This is the fixed housing of a cabinet door handle. Datum: shaft axis at the door's outer face, y up, z outward.

- Door: 46 mm square cut-outs at y 0 and -130. An adapter round the bush fills the upper one, level with the door's face. Room: 70 wide, y 30 to -170.
- Threaded bush at the datum: flange 30.6 across, its back at z 1.6; neck 23 with four flats at 20.
- Lever, lying in the housing: back at z 14.5, arm 36.2 wide, round end of radius 26.6 at y -133.5. Its hinge end needs radius 19.6 when it swings, lifted. Over the latch's nose its back is hollow: 31 wide, 11 deep, y -83 to -101.
- Two lock cylinders behind it (DIN 18252, 24 apart) pass through the lower cut-out: 41 wide, y -109 to -149, back to z -15. Above y -116 there are only their cams, 29 wide and back to z -8.4.
- The lever's latch: nose 12 wide, front at z 14.3, tip at y -90. It withdraws 4.4 downward and must snap home when pushed in. It pulls outward with 575 N.
- A rear cap is held by two M5 screws at y -114.5 and -145.5.
- A 3 mm foam gasket wants 25 to 40% squeeze. Its lower edge is cut away 28 wide, up to y -157.7, to let water out.

Outdoors, IP65; rain in the housing must drain. 20,000 a year.

One piece has to be housing, lock box and catch, so I die-cast it in zinc and powder coat it. It is 60 x 190 mm.

Before draft, the lever's pocket is 38.8 wide, opening to radius 20.3 at the hinge and 27.6 at the foot. The lock box measures 45.6 each way, 0.4 under the cut-out, with 1.2 walls to leave the cylinders room. It is closed behind, with two tapped bosses on a rib.

The latch catches 2.6 mm under a ledge 3.8 thick. As a plain beam over its 14.5 opening, the ledge sees about 90 MPa at 575 N. It is cored from behind, so the dies need no slide, and its front edge has a 25 degree ramp to push the nose aside.

The 2 mm gasket recess squeezes the foam 33%. Cores behind the flanks even out the walls. Water leaves by a slot in the floor and two notches in the lower rim, set to its sides so that no wire can go straight in.

The model, in FreeCAD:

```python
"""Dish."""

import math

import FreeCAD as App
import Part
from FreeCAD import Vector

LOCK_Y = -130
SPIGOT = 45.6
DRAFT = 1
SHUT_OFF = 3
WALL = 2.5
LENGTH, WIDTH, TOP, CORNER, BAND = 190, 60, 26.5, 5, 6.5
HEAD_Y = TOP - LENGTH + WIDTH / 2  # middle of the round foot and of the lever's round end, its head
FACE_R, FACE_APEX = 1300, (-153, 29.9)  # the arc that the dish's crest and the lever's face share
CREST, CREST_Z, CREST_SLOPE = [(20.6, HEAD_Y), (22.5, -60), (23.1, -0.6)], 21.1, 7  # the flanks' upper outline, on a plane that touches that arc at the hinge
FOOT_TOP, SUNK = 29.2, 0.7
FOOT_ROWS = [(18, 29.75, 14), (FOOT_TOP, 29.6, 29.1)]  # z, half width, lower corners
SIDE_PANEL = [(24.3, HEAD_Y), (24.3, -1), (31, 12), (31, HEAD_Y)]
TOP_PANEL, TOP_PANEL_R = [(-15.7, 27), (-9.8, 21), (9.8, 21), (15.7, 27)], 24
POCKET, POCKET_TOP_R, POCKET_FOOT_R = 38.8, 20.3, 27.6
FLOOR, RECESS, RIM, LAND_R, HINGE_FILLET = 3.6, 2, 0.8, 18, 2.5
LEAD_IN, LEAD_IN_DEEP, BOX_LEAD_IN_L = 0.8, 2, 27  # chamfers that guide the lever's head and the cylinders home
BOX_WALL, BOX_FLOOR, BOX_BACK, BOX_NECK, BOX_STEP, BOX_CORNER = 1.2, -15.7, -17.2, 36, 13.5, 4  # closed lock box through the door
CAP_PITCH, CAP_BOSS, CAP_BOSS_TOP, BOX_RIB = 31, 11, -9.2, 5
CAP_SCREWS = [(0, LOCK_Y - CAP_PITCH / 2), (0, LOCK_Y + CAP_PITCH / 2)]
LEDGE_Y, LEDGE_T, LEDGE_GAP, HOOD_L, TIE_T = -92.6, 3.8, 14.5, 6.6, 3  # ledge that the latch catches, in the hollow of the lever's arm
CORE_LAND, CORE_SPINE, CORE_WALL, CORE_SKIN, CORE_UNDER, CORE_RIBS = 4.5, 21.4, 1.7, 2.6, 6.5, (-14, -51, LEDGE_Y + HOOD_L - TIE_T / 2)  # cores behind the flanks
SUMP_W, SUMP_Y, DRAIN_X, DRAIN_W = 8, LOCK_Y - 28.2, 11.5, 3  # water leaves back through the floor, sideways, then down: no wire can follow it
BUSH_NECK = 23
BUSH_FLATS = 20
KEY_PLAY = 0.05
STAKE = 0.6
FLANGE_D = 30.6
FLANGE_Z = 1.6
BACK = 14.5
CATCH = 2.6
NOSE_LAND = 1
NOSE_SLOPE = 25


def lean(height, angle=DRAFT):
    """How far a drafted wall leans over a height."""
    return height * math.tan(math.radians(angle))


def rect(width, length, x=0, y=0, radius=0):
    """Corners of a rectangle round (x, y)."""
    w, h = width / 2, length / 2
    return [(x - w, y - h, radius), (x + w, y - h, radius), (x + w, y + h, radius), (x - w, y + h, radius)]


def rounded(corners, z, shrink=0):
    """The outline at z through corners (x, y, radius), anticlockwise, with its sides moved in by shrink."""
    points = [Vector(x, y, z) for x, y, _ in corners]
    bends = []
    for i, (_, _, radius) in enumerate(corners):
        back = (points[i] - points[i - 1]).normalize()
        ahead = (points[(i + 1) % len(points)] - points[i]).normalize()
        turn, scale = back.cross(ahead).z, 1 / (1 + back.dot(ahead))
        inward = Vector(-back.y - ahead.y, back.x + ahead.x, 0) * scale
        corner = points[i] + inward * shrink
        if not radius:
            bends.append([corner])
            continue
        r = radius - shrink if turn > 0 else -radius - shrink  # negative in a hollow corner
        centre = corner + inward * r
        middle = centre + (corner - centre).normalize() * abs(r)
        trim = r * turn * scale
        bends.append([corner - back * trim, middle, corner + ahead * trim])
    edges = []
    for i, bend in enumerate(bends):
        if len(bend) == 3:
            edges.append(Part.Arc(*bend).toShape())
        edges.append(Part.LineSegment(bend[-1], bends[(i + 1) % len(bends)][0]).toShape())
    return Part.Wire(edges)


def round_end(solid, z, radius):
    """Fillets the edges that lie at z."""
    return solid.makeFillet(radius, [e for e in solid.Edges if abs(e.CenterOfMass.z - z) < 0.001])


def drafted(corners, z0, z1, angle=DRAFT, edge=0):
    """Extrudes an outline from z0 up or down to z1, narrowing by the draft angle; edge rounds the far end."""
    ends = [rounded(corners, z0), rounded(corners, z1, lean(abs(z1 - z0), angle))]
    solid = Part.makeLoft(ends, True, True)
    return round_end(solid, z1, edge) if edge else solid


def both_sides(half):
    """An outline from its right half."""
    return [*half, *((-x, *rest) for x, *rest in reversed(half))]


def under_face(depth=0):
    """All that lies so far under the arc of the face."""
    return (
        Part.makeCylinder(FACE_R - depth, 2 * WIDTH, Vector(0, 0, -WIDTH))
        .rotated(Vector(0, 0, 0), Vector(0, 1, 0), 90)
        .translated(Vector(0, FACE_APEX[0], FACE_APEX[1] - FACE_R))
    )


def lock_box(inset=0):
    """Outline of the box that takes the cylinders through the door."""
    x, neck, step = SPIGOT / 2 - inset, BOX_NECK / 2 + BOX_WALL - inset, BOX_STEP + BOX_WALL - inset
    return both_sides(
        [
            (x, LOCK_Y - x, BOX_CORNER - inset),
            (x, LOCK_Y + step, 1.5),
            (neck, LOCK_Y + step, 1.5),
            (neck, LOCK_Y + x, 1.5),
        ]
    )


def flanks(inset=0):
    """The dish above its foot: an upright band, then flanks that lean in to the crest."""
    x, y, r = WIDTH / 2 - inset, TOP - inset, CORNER - inset
    outline = both_sides([(x, HEAD_Y, 0), (x, y, r)])

    side = [(x - inset, y) for x, y in CREST]
    r, y = side[-1]
    bend = (r - 0.5) * math.sqrt(0.5)
    plane = App.Placement(Vector(0, 0, CREST_Z), App.Rotation(Vector(1, 0, 0), -CREST_SLOPE))
    p = [
        plane.multVec(Vector(px, py, 0))
        for px, py in both_sides([*side, (0.5 + bend, y + bend), (0.5, y + r - 0.5)])
    ]
    crest = Part.Wire(
        [
            Part.Arc(p[0], p[1], p[2]).toShape(),
            Part.Arc(p[2], p[3], p[4]).toShape(),
            Part.LineSegment(p[4], p[5]).toShape(),
            Part.Arc(p[5], p[6], p[7]).toShape(),
            Part.Arc(p[7], p[8], p[9]).toShape(),
            Part.LineSegment(p[9], p[0]).toShape(),
        ]
    )
    upper = Part.makeLoft([rounded(outline, BAND, lean(BAND)), crest], True, True)
    return drafted(outline, 0, BAND).fuse(upper)


def foot(inset=0):
    """The dish's foot: square below on the door, round at its front."""

    def row(half, corner):
        h, r = half - inset, corner - inset
        return [(-h, -h, r), (h, -h, r), (h, h, h - 0.5), (-h, h, h - 0.5)]

    rows = [(BAND, WIDTH / 2 - lean(BAND), CORNER - lean(BAND)), *FOOT_ROWS]
    upper = Part.makeLoft([rounded(row(half, corner), z) for z, half, corner in rows], True, False, False, 8)
    return drafted(row(WIDTH / 2, CORNER), 0, BAND).fuse(upper).translated(Vector(0, HEAD_Y, 0))


def gasket_outline():
    """Outline of the door gasket and of its recess."""
    inset = SUNK + RIM
    return rect(WIDTH - 2 * inset, LENGTH - 2 * inset, y=TOP - LENGTH / 2, radius=CORNER - inset)


def ledge_core():
    """The hollow under the ledge; it opens the hood's front, where the dies shut on each other."""
    spread = 2 * lean(BACK - RECESS, SHUT_OFF)
    core = drafted(
        rect(LEDGE_GAP + spread, CATCH + 2 + spread, y=LEDGE_Y + CATCH / 2), RECESS, BACK, SHUT_OFF
    )
    edges = [e for e in core.Edges if e.CenterOfMass.y > LEDGE_Y and e.CenterOfMass.z > RECESS + 1]
    return core.makeFillet(0.4, edges)


def core_outlines(z, shrink=0):
    """Outlines at z of the hollows behind the left flank, with their sides moved in by shrink."""
    width = WIDTH / 2 - CORE_LAND - CORE_SPINE / 2
    half = POCKET / 2 + CORE_WALL - 0.4 + shrink
    plan = Part.makeBox(
        width - 2 * shrink,
        LENGTH - 2 * CORE_LAND - 2 * shrink,
        1,
        Vector(-CORE_SPINE / 2 - width + shrink, TOP - LENGTH + CORE_LAND + shrink, z),
    )
    plan = plan.cut(Part.makeBox(2 * half, -HEAD_Y, 1, Vector(-half, HEAD_Y, z)))
    plan = plan.cut(Part.makeCylinder(POCKET_TOP_R + CORE_WALL + shrink, 1, Vector(0, 0, z)))
    plan = plan.cut(Part.makeCylinder(POCKET_FOOT_R + CORE_WALL + shrink, 1, Vector(0, HEAD_Y, z)))
    for y in CORE_RIBS:
        thick = WALL + 2 * shrink
        plan = plan.cut(Part.makeBox(WIDTH, thick, 1, Vector(-WIDTH / 2, y - thick / 2, z)))
    outlines = []
    for slab in sorted(plan.Solids, key=lambda s: s.CenterOfMass.y):
        upright = [e for e in slab.Edges if abs(e.CenterOfMass.z - z - 0.5) < 0.001]
        slab = slab.makeFillet(1 - shrink, upright)
        outlines.append(min(slab.Faces, key=lambda f: f.CenterOfMass.z).OuterWire)
    return outlines


def flank_cores():
    """The hollows that even out the dish's flanks and corners, inside the gasket's land."""
    top = FOOT_TOP - CORE_UNDER
    ends = zip(core_outlines(RECESS), core_outlines(top, lean(top - RECESS, 1.5)))
    cores = (
        Part.makeCompound([Part.makeLoft([lower, upper], True, True) for lower, upper in ends])
        .common(under_face(CORE_UNDER))
        .common(flanks(CORE_SKIN).fuse(foot(CORE_SKIN - 0.3)))
    )
    return [cores, cores.mirror(Vector(0, 0, 0), Vector(1, 0, 0))]


def drain_cores():
    """The two notches in the dish's lower rim."""
    return [drafted(rect(DRAIN_W, 4, x, TOP - LENGTH), 0, RECESS, SHUT_OFF) for x in (-DRAIN_X, DRAIN_X)]


# Panels, sunk into both flanks and the top
side_panel = drafted([(x, y, 0) for x, y in reversed(SIDE_PANEL)], FOOT_TOP, 0, 0.5)
panels = (
    drafted([(x, y, 0) for x, y in TOP_PANEL], FOOT_TOP, 0, 0.5)
    .cut(Part.makeCone(TOP_PANEL_R + lean(FOOT_TOP, 0.5), TOP_PANEL_R, FOOT_TOP))
    .fuse(side_panel)
    .fuse(side_panel.mirror(Vector(0, 0, 0), Vector(1, 0, 0)))
    .cut(flanks(SUNK))
)

# Recess for the gasket, round the bush's land and the lock box
recess = drafted(gasket_outline(), 0, RECESS, 3).cut(Part.makeCone(LAND_R, LAND_R + 0.1, RECESS))

dish = (
    flanks()
    .cut(panels)
    .common(under_face())
    .cut(Part.makeBox(2 * WIDTH, 2 * LENGTH, WIDTH, Vector(-WIDTH, -LENGTH, FOOT_TOP)))
    .fuse(foot())
    .cut(recess)
)

# Pocket for the lever, wider round the hinge and at the foot
dish = dish.cut(drafted(rect(POCKET, -HEAD_Y, y=HEAD_Y / 2), FOOT_TOP, FLOOR, edge=0.5))
for y, radius, edge in ((0, POCKET_TOP_R, HINGE_FILLET), (HEAD_Y, POCKET_FOOT_R, 0.5)):
    deep = FOOT_TOP - FLOOR
    well = Part.makeCone(radius - lean(deep), radius, deep, Vector(0, y, FLOOR))
    dish = dish.cut(round_end(well, FLOOR, edge))
lead_in = Part.makeCone(
    POCKET_FOOT_R - 0.1, POCKET_FOOT_R + LEAD_IN, LEAD_IN_DEEP, Vector(0, HEAD_Y, FOOT_TOP - LEAD_IN_DEEP)
)
dish = dish.cut(lead_in)

# Seat and keyed hole for the bush
seat = Part.makeCone(FLANGE_D / 2 + 0.3, FLANGE_D / 2 + 0.4, FLOOR - FLANGE_Z, Vector(0, 0, FLANGE_Z))
neck = BUSH_NECK / 2 + KEY_PLAY
flats = BUSH_FLATS + 2 * KEY_PLAY
keyed = (
    Part.makeCylinder(neck, FLANGE_Z)
    .fuse(Part.makeCone(neck + STAKE, neck - 0.1, STAKE + 0.1))
    .common(Part.makeBox(flats, flats, FLANGE_Z, Vector(-flats / 2, -flats / 2, 0)))
)
dish = dish.cut(seat).cut(keyed)

# Lock box, with the bosses for the cap's screws on a rib from wall to wall
dish = dish.fuse(drafted(lock_box(), RECESS, BOX_BACK, edge=1))
dish = dish.cut(drafted(lock_box(BOX_WALL), FLOOR + 0.5, BOX_FLOOR, edge=0.5))
section = [
    Vector(x, HEAD_Y - BOX_LEAD_IN_L / 2, z)
    for x, z in both_sides([(SPIGOT / 2 - BOX_WALL - 0.1, RECESS), (SPIGOT / 2 - BOX_WALL + LEAD_IN, FLOOR)])
]
dish = dish.cut(Part.Face(Part.makePolygon([*section, section[0]])).extrude(Vector(0, BOX_LEAD_IN_L, 0)))
boss_r, boss_y, boss_end = CAP_BOSS / 2, CAP_PITCH / 2, SPIGOT / 2 - 0.75 * BOX_WALL
boss_ends = []
for z, shrink in ((BOX_FLOOR, 0), (CAP_BOSS_TOP, lean(CAP_BOSS_TOP - BOX_FLOOR))):
    r, end = boss_r - shrink, LOCK_Y + boss_end - shrink
    right, left = Vector(r, LOCK_Y + boss_y, z), Vector(-r, LOCK_Y + boss_y, z)
    sides = Part.makePolygon([right, Vector(r, end, z), Vector(-r, end, z), left])
    arc = Part.Arc(left, Vector(0, LOCK_Y + boss_y - r, z), right).toShape()
    boss_ends.append(Part.Wire([*sides.Edges, arc]))
boss = Part.makeLoft(boss_ends, True, True)
rib = drafted(rect(BOX_RIB, CAP_PITCH, y=LOCK_Y), BOX_FLOOR, CAP_BOSS_TOP)
dish = dish.fuse(boss.fuse(boss.mirror(Vector(0, LOCK_Y, 0), Vector(0, 1, 0))).fuse(rib))
for x, y in CAP_SCREWS:
    dish = dish.cut(Part.makeCylinder(2.5, CAP_BOSS_TOP - BOX_BACK, Vector(x, y, BOX_BACK)))  # M5

# Ledge for the latch's nose: a hood, cored from behind and tied to both flanks, with a ramp on its edge
spread = lean(BACK - FLOOR, SHUT_OFF)
plan = rect(LEDGE_GAP + 2 * (WALL + spread), HOOD_L + 2 * spread, y=LEDGE_Y + HOOD_L / 2, radius=1.3)
ramp_z = BACK + NOSE_LAND
ramp = Part.Face(
    Part.makePolygon(
        [
            Vector(-WIDTH / 2, LEDGE_Y, ramp_z),
            Vector(-WIDTH / 2, LEDGE_Y + lean(LEDGE_T, NOSE_SLOPE), ramp_z + LEDGE_T),
            Vector(-WIDTH / 2, LEDGE_Y, ramp_z + LEDGE_T),
            Vector(-WIDTH / 2, LEDGE_Y, ramp_z),
        ]
    )
).extrude(Vector(WIDTH, 0, 0))
dish = dish.fuse(drafted(plan, FLOOR, BACK + LEDGE_T, SHUT_OFF, 0.3).cut(ramp))
tie = rect(POCKET + 1, TIE_T, y=CORE_RIBS[-1])
dish = dish.fuse(drafted(tie, FLOOR, BACK - 1, edge=0.5))
dish = dish.cut(ledge_core())
for core in flank_cores():
    dish = dish.cut(core)

# Drain: a slot in the floor at the pocket's lowest point, and two notches in the rim, off to its sides
sump = Part.makeCylinder(POCKET_FOOT_R - 0.5, FLOOR + 0.5 - RECESS, Vector(0, HEAD_Y, RECESS)).common(
    Part.makeBox(SUMP_W, SUMP_W, FLOOR + 0.5 - RECESS, Vector(-SUMP_W / 2, SUMP_Y - SUMP_W, RECESS))
)
dish = dish.cut(sump)
for core in drain_cores():
    dish = dish.cut(core)

result = dish.removeSplitter()
Part.show(result)
```
